- Two upright rail webs face each other, 971 mm apart. A platform hangs outside the right one and twists it; this part carries that twist to the left one.
- Moment: 700 Nm in the vertical plane, from a 1,200 N man at the platform's edge.
- Datum: the part's mid-height and its upright centre plane.
- On the right web, inside, are two M12 nuts, 29 mm behind the plane, 39 mm above and 51 mm below mid-height. A spanner must reach both.
- In front, at mid-span, pipework comes to 40 mm from the plane, starting 24 mm above mid-height.
- The webs end 77 mm below mid-height.
- Outdoors, wet and muddy. 400 a year.

A flat plate 127 mm high would carry the moment but buckle along its edge, so both edges need flanges. A channel facing backwards would put its lower flange against the lower nut; one facing forwards would meet the pipework with its upper flange. I therefore fold a Z: the upper flange goes back, over the upper nut, and the lower one goes forward, away from the lower nut.

With 3 mm sheet and 45 mm flanges, plain bending gives 700,000 / 22,900 mm³ = 31 MPa. A Z section also tries to bend sideways, which about doubles that. Mild steel S235 still has plenty in hand.

The ends are cut square at 971 mm and welded to the webs. Laser cutting and two folds make it, with no holes.

The part in CadQuery (millimetres):

```python
"""Cross brace."""

import cadquery as cq

THIN = 3
POST = 76.2
POST_X = 447.5
FRAME_X = POST_X + POST / 2
BRACE_H = 127
BRACE_FLANGE = 45

BEND = 1.5 * THIN  # bend radius on the middle line of the sheet

z = BRACE_H / 2
w = THIN / 2
result = (
    cq.Workplane("YZ")
    .polyline([
        (BRACE_FLANGE, z), (-w, z), (-w, THIN - z), (-BRACE_FLANGE, THIN - z),
        (-BRACE_FLANGE, -z), (w, -z), (w, z - THIN), (BRACE_FLANGE, z - THIN),
    ])
    .close()
    .extrude(FRAME_X, both=True)
    # inside of the bends
    .edges("|X")
    .filter(lambda e: abs(e.Center().y) < THIN and abs(e.Center().z) < z - w)
    .fillet(BEND - w)
    # outside of the bends
    .edges("|X")
    .filter(lambda e: abs(e.Center().y) < THIN and abs(e.Center().z) > z - w)
    .fillet(BEND + w)
)
```
